Design the driven pulley on the input of a robot's arm-roll reducer. It sits on a hollow hub of 56 mm diameter. From the hub's free end, a shoulder follows at 11 mm, and a 4 mm wide key stands 1.6 mm proud. An HTD 5M belt, 9 mm wide and 1.7 mm thick over the tooth tips, runs from 0.5 to 9.5 mm. It comes from a 30-tooth pulley that already guides it on the free-end side, and the reduction must be 1.6:1. The housing leaves a round space of 84 mm diameter. Peak torque is 3 N m at up to 2,700 rpm, in both directions. The pulley mustn't creep along the hub. Yearly need: 800.

A reduction of 1.6 from 30 teeth gives 48 teeth and an outside diameter of 75.3 mm. The pulley starts and stops with the reducer's input, so it is turned from 6061-T6 to keep its inertia low, then grooved and broached.

The toothed part is 10 mm wide for the 9 mm belt. One flange is enough, because the other pulley guides the opposite edge. It is 1 mm thick, stands against the hub's shoulder and fills the 11 mm seat. At 80.3 mm it rises 0.8 mm above the belt's back and still clears the housing.

The key takes the torque: 3,000 / 28 = 107 N. An M4 set screw over the key stops creep. There is no room for a separate hub, so its hole starts in the bottom of a tooth groove. About 5.7 mm of metal lies between groove and keyway, so a 4 mm screw sinks below the belt.

CAD program (FreeCAD, mm):

```python
"""Roll pulley."""

import math
import FreeCAD as App
import Part
from FreeCAD import Vector


def polar(r, angle, at=(0, 0)):
    return (at[0] + r * math.cos(math.radians(angle)), at[1] + r * math.sin(math.radians(angle)))


BELT_PITCH = 5
PULLEY_W = 10
GROOVE_DEPTH, GROOVE_R, GROOVE_TIP_R, GROOVE_TIP_AT = 2.16, 1.6, 0.48, 2.1  # HTD 5M
RIM_H, RIM_T = 2.5, 1  # the pulleys' flanges
SET_SCREW = 4
TEETH = 48
BORE = 56
KEY = (4, 1.8)  # width of the parallel key, and depth of the hub's keyway
LENGTH = PULLEY_W + RIM_T


def tangents(circles):
    """The straight runs from each circle to the next: start, end, and the angle of their outward normal."""
    runs = []
    for (u0, v0, r0), (u1, v1, r1) in zip(circles, [*circles[1:], circles[0]]):
        out = math.atan2(v1 - v0, u1 - u0) - math.acos((r0 - r1) / math.hypot(u1 - u0, v1 - v0))
        runs.append((polar(r0, math.degrees(out), (u0, v0)), polar(r1, math.degrees(out), (u1, v1)), out))
    return runs


def contour(circles):
    """A face drawn anticlockwise round circles (u, v, r) like a belt; a negative r is a hollow corner."""
    runs = tangents(circles)
    edges = []
    for (u, v, r), (_, arrive, before), (leave, end, after) in zip(circles, [runs[-1], *runs], runs):
        if r:
            turn = (after - before) % math.tau - math.tau * (r < 0)
            middle = polar(r, math.degrees(before + turn / 2), (u, v))
            edges.append(Part.Arc(Vector(*arrive, 0), Vector(*middle, 0), Vector(*leave, 0)).toShape())
        edges.append(Part.LineSegment(Vector(*leave, 0), Vector(*end, 0)).toShape())
    return Part.Face(Part.Wire(edges))


def pulley_r(count):
    """Outside radius for a belt of HTD 5M."""
    return count * BELT_PITCH / math.tau - 0.57


def groove_outline(r):
    """The groove on +x: a round root, flared flanks and rounded tips."""
    root, tip = r - GROOVE_DEPTH + GROOVE_R, r - GROOVE_TIP_R
    half = math.degrees(math.acos((root ** 2 + tip ** 2 - GROOVE_TIP_AT ** 2) / (2 * root * tip)))
    flank = [(*polar(1.5, half + 90, polar(r + 0.4, half)), 0), (*polar(tip, half), -GROOVE_TIP_R)]
    return [*flank, (root, 0, GROOVE_R), *((u, -v, size) for u, v, size in flank[::-1]), (r + 5, 0, 0)]


r = pulley_r(TEETH)

# teeth from z = 0, then a flange
groove = contour(groove_outline(r)).extrude(Vector(0, 0, PULLEY_W))
wheel = Part.makeCylinder(r, PULLEY_W)
for k in range(TEETH):
    wheel = wheel.cut(groove.rotated(Vector(0, 0, 0), Vector(0, 0, 1), 360 * k / TEETH))
wheel = wheel.fuse(Part.makeCylinder(r + RIM_H, RIM_T, Vector(0, 0, PULLEY_W)))

# bore, chamfered at z = 0
profile = Part.makePolygon([
    Vector(0, 0, 0),
    Vector(BORE / 2 + 0.3, 0, 0),
    Vector(BORE / 2, 0, 0.3),
    Vector(BORE / 2, 0, LENGTH),
    Vector(0, 0, LENGTH),
    Vector(0, 0, 0),
])
wheel = wheel.cut(Part.Face(profile).revolve(Vector(0, 0, 0), Vector(0, 0, 1), 360))

# keyway
w, depth = KEY
wheel = wheel.cut(Part.makeBox(BORE / 2 + depth, w, LENGTH, Vector(0, -w / 2, 0)))

# set screw over the key
screw = Part.makeCylinder(SET_SCREW / 2, r - BORE / 2 + 2.2, Vector(r, 0, PULLEY_W / 2), Vector(-1, 0, 0))
wheel = wheel.cut(screw)

result = wheel.removeSplitter()
Part.show(result)
```
